This housing bolts a 25 kg servo motor to a machine and carries its front bearing and holding brake. Distances run rearward from the mounting face, angles from the horizontal. The machine takes a 114.3 mm pilot, 3 mm high, and has four M12 bolts on a 200 mm circle at 45°. Inside sit a 62 × 7 mm shaft seal (−2.5 to 4.5 mm), an 80 × 18 mm bearing from 10 mm, its keeper (106 mm across, four M4 at radius 46.5 mm, 45°), and a 140 mm brake seated at 33 mm on four M6 at radius 62 mm, 0°. At 82 mm the next housing enters by a 148 mm spigot, 3 mm long, with four M8 tie bolts at radius 82.5 mm, 22.5°. A connector sits on top at 64 mm, 94 mm above the axis, with four M3 on an 18.26 mm square. The bearing pushes with 5,900 N; torque is 35 Nm. Coolant splashes it. We need 4,000 a year.

Many seats on one axis and a deep room for the brake suit a casting, and 4,000 a year pays for a die. It is A380, die-cast, then machined on the fits, joint faces and threads, and painted.

The body is an octagon, which puts metal at the tie bolts. Its wall is about 4.7 mm at the rear mouth and thickens inward with the draft, 0.65° outside and 1.2° inside. The bearing hub has 5.5 mm of wall; 5,900 N over 80 × 17.3 mm presses it with only 4.3 MPa. Four ribs tie the hub to the outer wall.

The flange is 12 mm thick, rising to 17 mm at the bolt seats. Pockets 8 mm deep in its face keep thick metal out of the casting. The bearing's seat is 17.8 mm deep, so the 18 mm bearing stands 0.2 mm proud and the keeper really clamps it. The brake is centred by short lands on the four ribs, each 3 mm long, with a taper behind them for easy entry.

The part in build123d (millimetres):

```python
"""Front housing."""

import functools
import math
from build123d import *

FRONT_END = 82
BODY = 171
BODY_R = 6
BODY_DRAFT = 0.65
ROOM_DRAFT = 1.2
BOSS_DRAFT = 2
FLOOR_R = 1
STOCK = 0.5
LEAD = 0.5
TIE_R = 82.5
TIE_ANGLE = 22.5
TAP_DRILL = {2: 1.6, 3: 2.5, 4: 3.3, 5: 4.2, 6: 5, 8: 6.8}
TAP_RUNOUT = 0.5  # drilled depth past a thread, in diameters
FLANGE, FLANGE_T, FLANGE_R, PARTING, PARTING_STEP = 174, 12, 16, 7, 0.5
AXIS_HEIGHT = FLANGE / 2
FLANGE_DRAFT = 2
EDGE_BREAK = 0.3  # on the cut edges of flange, bolt holes and pilot
BOLT_R, BOLT_HOLE, BOLT_PAD, BOLT_PAD_Z, BOLT_SEAT, BOLT_SEAT_Z = 100, 13.5, 29, 16, 20, 17
PILOT, PILOT_H = 114.29, 3
FACE_POCKET, FACE_POCKET_DEPTH = [(41, 83), (41, 76), (76, 41), (83, 41), (83, 62), (62, 83)], 8
EDGE_POCKET, EDGE_POCKET_AT, EDGE_POCKET_DEPTH = (6, 59), (80, -7.5), 4
BOLT_BOSS, PAD_POCKET_R, TIE_CORE, TIE_CORE_Z = 22, 86, 12.5, 61
RIDGE_X, RIDGE_R, RIDGE_H = 32, 5, 1.2
TRAY_W, TRAY_WALL, TRAY_FLOOR = 27, 1.2, 84
BOLT_BLEND, PAD_BLEND = 3, 1.2
MOUTH, MOUTH_BOSS, MOUTH_BLEND, REGISTER, REGISTER_H = 160, 9, 8, 148, 3
SEAL_D = 62
SEAL_Z = 4.5
SEAL_STOP = 54
FRONT_BEARING = (40, 80, 18)
FRONT_BEARING_Z = 10
KEEPER_Z = FRONT_BEARING_Z + FRONT_BEARING[2]
KEEPER_SEAT = KEEPER_Z - 0.2  # the bearing stands proud, so that the keeper clamps it
KEEPER_D = 106
KEEPER_R = 46.5
HUB_D, HUB_STOP, FACE_RECESS, RIB = 91, 71, (36.5, 51, 3), 4
RECEPTACLES = {
    "brake": dict(z=64, y=94, pad=27, flange=25.4, pitch=18.26, thread=15.88, lead=25.4 / 24, length=14.3, lip=13.6, bore=11.6, rear=14, hole=16),
    "power": dict(z=234.5, y=100, pad=43, flange=41.3, pitch=31.75, thread=34.93, lead=25.4 / 18, length=19, lip=32, bore=29.6, rear=31, hole=33),
    "feedback": dict(z=283, y=85.5, pad=38.5, flange=38.1, pitch=29.36, thread=31.75, lead=25.4 / 18, length=19, lip=29.4, bore=26.6, rear=28, hole=32)}
BRAKE_D = 140
BRAKE_Z = 33
BRAKE_R = 62


def polar(r, angle):
    return r * math.cos(math.radians(angle)), r * math.sin(math.radians(angle))


def around(r, count, start=0):
    return [polar(r, start + 360 * k / count) for k in range(count)]


def square(pitch):
    return around(pitch / math.sqrt(2), 4, 45)


TIES = around(TIE_R, 4, TIE_ANGLE)
BOLTS = around(BOLT_R, 4, 45)
KEEPER_SCREWS = around(KEEPER_R, 4, 45)
MOUNT_SCREWS = around(BRAKE_R, 4)


def level(z):
    return Plane.XY.offset(z)


def top(y, z):
    """A plane on the motor's upper side; its y points forward, out of the mounting face."""
    return Plane(origin=(0, y, z), x_dir=(1, 0, 0), z_dir=(0, 1, 0))


def pad_plane(kind, above=0):
    return top(RECEPTACLES[kind]["y"] + above, RECEPTACLES[kind]["z"])


def section(points, radius=0):
    """The half section (r, z) of a round piece."""
    with BuildSketch(Plane.XZ) as sketch:
        with BuildLine():
            Polyline(points, close=True)
        make_face()
        if radius:
            fillet(sketch.vertices(), radius)
    return sketch.sketch


def discs(plane, spots, d):
    with BuildSketch(plane) as sketch:
        with Locations(*spots):
            Circle(d / 2)
    return sketch.sketch


def holes(plane, spots, d, depth, pilot=0, pilot_depth=0):
    """Drilled holes into the plane's face; a tapped or reamed one has a pilot that goes deeper."""
    r, end = (pilot or d) / 2, pilot_depth or depth
    steps = [(d / 2, -depth), (r, -depth)] if pilot else []
    with BuildPart() as tool:
        revolve(section([(0, 0), (d / 2, 0), *steps, (r, -end), (0, -end - r * math.tan(math.radians(20)))]), Axis.Z)
    return [plane * Pos(x, y) * tool.part for x, y in spots]


def tapped(plane, spots, m, depth):
    return holes(plane, spots, m, depth, TAP_DRILL[m], depth + TAP_RUNOUT * m + 1)


def octagon(flats, z):
    with BuildSketch(level(z)) as sketch:
        RegularPolygon(flats / 2, 8, major_radius=False, rotation=22.5)
        fillet(sketch.vertices(), BODY_R)
    return sketch.sketch


def room(flats, z, boss, blend):
    """The inside of a housing: an octagon with the tie bolts' bosses blended into every second corner."""
    with BuildSketch(level(z)) as sketch:
        RegularPolygon(flats / 2, 8, major_radius=False, rotation=22.5)
        with Locations(*TIES):
            Circle(boss, mode=Mode.SUBTRACT)
        fillet(sketch.vertices(), blend)
    return sketch.sketch


def front_mouth(z):
    return room(MOUTH, z, MOUTH_BOSS, MOUTH_BLEND)


def hollow(mouth, depth, draft):
    """A cored room that narrows along Z from its mouth to a rounded floor."""
    with BuildPart() as part:
        extrude(mouth, amount=depth, taper=draft)
        fillet(part.edges().group_by(Axis.Z)[-1 if depth > 0 else 0], FLOOR_R)
    return part.part


def pad(kind, foot, draft=1.5):
    """A receptacle's square pad, from the height foot up to its seat."""
    size = RECEPTACLES[kind]
    height = size["y"] - foot
    grow = height * math.tan(math.radians(draft))
    with BuildPart() as part:
        with BuildSketch(top(foot, size["z"])):
            RectangleRounded(size["pad"] + 2 * grow, size["pad"] + 2 * grow, 3 + grow)
        extrude(amount=height, taper=draft)
    return part.part


def pad_window(kind, depth):
    """Hollows a pad between the bosses of its four screws."""
    size = RECEPTACLES[kind]
    with BuildPart() as part:
        with BuildSketch(pad_plane(kind)) as window:
            Rectangle(size["hole"] + 4, size["pitch"] - 6)
            Rectangle(size["pitch"] - 6, size["hole"] + 4)
            fillet(window.vertices(), 1.8)
        extrude(amount=-depth, taper=1)
    return part.part


FRONT_FACE_CUT = [(BOLT_R + FLANGE_R + 2, 0), (PILOT / 2, 0), (PILOT / 2, LEAD - PILOT_H), (PILOT / 2 - LEAD, -PILOT_H)]
SEAL_CUT = [(SEAL_D / 2 + LEAD, -PILOT_H), (SEAL_D / 2, 1 - PILOT_H), (SEAL_D / 2, SEAL_Z), (SEAL_STOP / 2 - 1, SEAL_Z)]
FRONT_BORE_CUT = [(REGISTER / 2 + LEAD, FRONT_END), (REGISTER / 2, FRONT_END - LEAD), (REGISTER / 2, FRONT_END - REGISTER_H - 1),
                  (BRAKE_D / 2 + LEAD, FRONT_END - REGISTER_H - 1), (BRAKE_D / 2 + LEAD, BRAKE_Z + 4), (BRAKE_D / 2, BRAKE_Z + 3), (BRAKE_D / 2, BRAKE_Z),
                  (KEEPER_D / 2 + 1, BRAKE_Z), (KEEPER_D / 2 + 1, KEEPER_SEAT), (FRONT_BEARING[1] / 2 + LEAD, KEEPER_SEAT), (FRONT_BEARING[1] / 2, KEEPER_SEAT - LEAD),
                  (FRONT_BEARING[1] / 2, FRONT_BEARING_Z), (HUB_STOP / 2 - 1, FRONT_BEARING_Z)]
RECESS_MOUTH = (FACE_RECESS[0] - 0.5 - EDGE_BREAK, FACE_RECESS[1] + 0.5 + EDGE_BREAK)
TIE_THREAD = 17
KEEPER_THREAD = 10
MOUNT_THREAD = 14
PAD_THREAD = 7


def flange_front(z, inset=0):
    """The outlines of the flange in front of its parting line, and of the ridge on its top edge."""
    side = FLANGE - 2 * (PARTING_STEP + inset)
    with BuildSketch(level(z)) as plate:
        RectangleRounded(side, side, FLANGE_R + 1 - inset)
    return plate.sketch, discs(level(z), [(RIDGE_X, AXIS_HEIGHT - PARTING_STEP + RIDGE_H - RIDGE_R)], 2 * (RIDGE_R - inset))


def face_at(part, z):
    """The largest flat face at a station."""
    return part.faces().filter_by(Plane.XY).filter_by_position(Axis.Z, z - 0.01, z + 0.01).sort_by(SortBy.AREA)[-1]


def flange_mouths(part):
    """The mouths of the pockets and holes in the flange's face, more than 70 from the axis; the four cores close to the pilot are left out."""
    return [wire for wire in face_at(part, 0).inner_wires() if wire.center().length > TIE_R - TIE_CORE]


@functools.cache
def front_casting():
    with BuildPart() as part:
        # flange, drafted both ways from its parting line
        with BuildSketch(level(PARTING)):
            RectangleRounded(FLANGE, FLANGE, FLANGE_R)
        extrude(amount=FLANGE_T - PARTING, taper=3)
        fillet(part.edges().group_by(Axis.Z)[-1], 1)
        for outline in flange_front(PARTING):
            extrude(outline, amount=-PARTING - STOCK, taper=FLANGE_DRAFT)
        extrude(discs(level(-STOCK), [(0, 0)], PILOT + 3 * STOCK), amount=-PILOT_H, taper=4)
        # bolt pads, tied to the body
        with BuildPart(mode=Mode.PRIVATE) as bolt_pad:
            with BuildSketch(level(FLANGE_T)):
                with Locations((BOLT_R - BOLT_PAD / 2, 0)):
                    SlotCenterToCenter(BOLT_PAD, BOLT_PAD)
            extrude(amount=BOLT_PAD_Z - FLANGE_T, taper=12)
            fillet(bolt_pad.edges().group_by(Axis.Z)[-1], 2)
            extrude(discs(level(BOLT_PAD_Z), [(BOLT_R, 0)], BOLT_SEAT + 1), amount=BOLT_SEAT_Z - BOLT_PAD_Z, taper=25)
        with PolarLocations(0, 4, 45):
            add(bolt_pad.part)
        extrude(octagon(BODY, PARTING), amount=FRONT_END + STOCK - PARTING, taper=BODY_DRAFT)
        fillet([edge for edge in part.edges(Select.NEW) if (edge @ 0.5).Z > FLANGE_T + 0.1], BOLT_BLEND)
        # tray and pad of the brake receptacle
        brake_pad, tray_end = pad("brake", TRAY_FLOOR - 1, 3), RECEPTACLES["brake"]["z"] - RECEPTACLES["brake"]["pad"] / 2
        add(brake_pad)
        fillet(part.edges(Select.NEW), PAD_BLEND)
        with BuildSketch(top(TRAY_FLOOR, (PARTING + 1 + tray_end + 4) / 2)):
            Rectangle(TRAY_W + 0.6, tray_end + 3 - PARTING)
        extrude(amount=AXIS_HEIGHT - TRAY_FLOOR, taper=6)
        with BuildSketch(top(AXIS_HEIGHT, (FLANGE_T + tray_end + 6) / 2)):
            RectangleRounded(TRAY_W - 2 * TRAY_WALL, tray_end + 6 - FLANGE_T, 2.5)
        extrude(amount=TRAY_FLOOR - AXIS_HEIGHT, taper=25, mode=Mode.SUBTRACT)
        add(brake_pad)
        # room for the brake, bearing hub, ribs and bosses
        add(hollow(front_mouth(FRONT_END + STOCK), PARTING - FRONT_END - STOCK, ROOM_DRAFT), mode=Mode.SUBTRACT)
        seat = FRONT_BEARING[1] / 2 - STOCK
        revolve(section([(HUB_STOP / 2 - 0.3, PARTING), (HUB_D / 2 + 2.5, PARTING), (HUB_D / 2 + 0.8, PARTING + 1.7), (HUB_D / 2, KEEPER_Z + STOCK),
                         (seat + 0.2, KEEPER_Z + STOCK), (seat - 0.4, FRONT_BEARING_Z + STOCK), (HUB_STOP / 2, FRONT_BEARING_Z + STOCK)]), Axis.Z)
        extrude(discs(level(PARTING), KEEPER_SCREWS, 9.6), amount=KEEPER_Z + STOCK - PARTING, taper=BOSS_DRAFT)
        extrude(discs(level(PARTING), MOUNT_SCREWS, 13.5), amount=BRAKE_Z + STOCK - PARTING, taper=BOSS_DRAFT)
        for start, height in ((HUB_D / 2 - 2, KEEPER_Z - 2), (BRAKE_R, BRAKE_Z + STOCK), (BRAKE_D / 2 - 2, BRAKE_Z + 4)):
            with BuildSketch(level(PARTING)):
                with PolarLocations((start + MOUTH / 2 + 2) / 2, 4):
                    Rectangle(MOUTH / 2 + 2 - start, RIB + 1)
            extrude(amount=height - PARTING, taper=BOSS_DRAFT)
        # cored from the flange side, some holes also from the rear, and the pad from above
        inner, outer, floor = FACE_RECESS
        face = -PILOT_H - STOCK
        revolve(section([(inner - 0.5, face), (outer + 0.5, face), (outer, floor - 1), (outer - 1, floor), (inner + 1, floor), (inner, floor - 1)]), Axis.Z, mode=Mode.SUBTRACT)
        revolve(section([(0, face), (SEAL_D / 2 - 0.3, face), (SEAL_D / 2 - 0.8, SEAL_Z - STOCK), (SEAL_STOP / 2 + 0.3, SEAL_Z - STOCK), (SEAL_STOP / 2, PARTING), (0, PARTING)]), Axis.Z, mode=Mode.SUBTRACT)
        with BuildSketch(level(-STOCK)) as pockets:
            with PolarLocations(0, 4):
                Polygon(*FACE_POCKET, align=None)
            with Locations(*BOLTS):
                Circle(BOLT_BOSS / 2, mode=Mode.SUBTRACT)
            fillet(pockets.vertices(), 1.5)
        extrude(amount=FACE_POCKET_DEPTH + STOCK, dir=(0, 0, 1), taper=4, mode=Mode.SUBTRACT)
        with BuildSketch(level(-STOCK)):
            with PolarLocations(0, 4):
                with Locations(EDGE_POCKET_AT):
                    RectangleRounded(*EDGE_POCKET, 2)
        extrude(amount=EDGE_POCKET_DEPTH + STOCK, taper=5, mode=Mode.SUBTRACT)
        extrude(discs(level(BOLT_SEAT_Z), BOLTS, BOLT_HOLE - STOCK), amount=PARTING - BOLT_SEAT_Z, taper=1, mode=Mode.SUBTRACT)
        extrude(discs(level(-STOCK), BOLTS, BOLT_HOLE - STOCK), amount=PARTING + STOCK, taper=1.3, mode=Mode.SUBTRACT)
        extrude(discs(level(FRONT_END + STOCK), TIES, 6.6), amount=TIE_CORE_Z - FRONT_END - STOCK, taper=1.2, mode=Mode.SUBTRACT)
        extrude(discs(level(-STOCK), TIES, TIE_CORE), amount=TIE_CORE_Z + STOCK, taper=1.3, mode=Mode.SUBTRACT)
        with BuildSketch(level(FACE_POCKET_DEPTH)):
            with PolarLocations(PAD_POCKET_R, 4, 45):
                SlotOverall(24, 4.4, rotation=90)
        extrude(amount=BOLT_PAD_Z - 4 - FACE_POCKET_DEPTH, taper=5, mode=Mode.SUBTRACT)
        extrude(discs(level(-STOCK), MOUNT_SCREWS, 7.5), amount=12, taper=3, mode=Mode.SUBTRACT)
        extrude(discs(level(floor), KEEPER_SCREWS, 6), amount=8.5, taper=3, mode=Mode.SUBTRACT)
        extrude(discs(level(BRAKE_Z + STOCK), MOUNT_SCREWS, 4.7), amount=-MOUNT_THREAD - 3, taper=2.2, mode=Mode.SUBTRACT)
        add(pad_window("brake", 17), mode=Mode.SUBTRACT)
    return part.part


with BuildPart() as part:
    add(front_casting())
    far, face = FRONT_FACE_CUT[0][0], -PILOT_H - 1
    revolve(section([*FRONT_FACE_CUT, *SEAL_CUT, (SEAL_CUT[-1][0], face), (far, face)]), Axis.Z, mode=Mode.SUBTRACT)
    revolve(section([(far, FRONT_END), *FRONT_BORE_CUT, (FRONT_BORE_CUT[-1][0], FRONT_END + 1), (far, FRONT_END + 1)]), Axis.Z, mode=Mode.SUBTRACT)
    extrude(discs(level(0), BOLTS, BOLT_HOLE), amount=BOLT_SEAT_Z, mode=Mode.SUBTRACT)
    add(tapped(level(FRONT_END), TIES, 8, TIE_THREAD), mode=Mode.SUBTRACT)
    add(tapped(level(KEEPER_SEAT), KEEPER_SCREWS, 4, KEEPER_THREAD), mode=Mode.SUBTRACT)
    add(tapped(level(BRAKE_Z), MOUNT_SCREWS, 6, MOUNT_THREAD), mode=Mode.SUBTRACT)
    add(tapped(pad_plane("brake"), square(RECEPTACLES["brake"]["pitch"]), 3, PAD_THREAD), mode=Mode.SUBTRACT)
    # broken edges: pockets and holes in the face, the bolts' seats, the pilot's recess, the flange's rim
    chamfer([edge for wire in flange_mouths(part) for edge in wire.edges()], EDGE_BREAK)
    with Locations(*[(x, y, BOLT_SEAT_Z) for x, y in BOLTS]):
        CounterSinkHole(BOLT_HOLE / 2, BOLT_HOLE / 2 + EDGE_BREAK, BOLT_SEAT_Z, 90)
    inner, outer = RECESS_MOUTH
    revolve(section([(inner, -PILOT_H), (outer, -PILOT_H), (outer - 1, 1 - PILOT_H), (inner + 1, 1 - PILOT_H)]), Axis.Z, mode=Mode.SUBTRACT)
    with BuildPart(mode=Mode.SUBTRACT):
        Box(FLANGE + 2, FLANGE + 2, 2 * EDGE_BREAK, align=(Align.CENTER, Align.CENTER, Align.MIN))
        for outline in flange_front(0, PARTING * math.tan(math.radians(FLANGE_DRAFT)) + EDGE_BREAK):
            extrude(outline, amount=2 * EDGE_BREAK, taper=-45, mode=Mode.SUBTRACT)

result = part.part
```
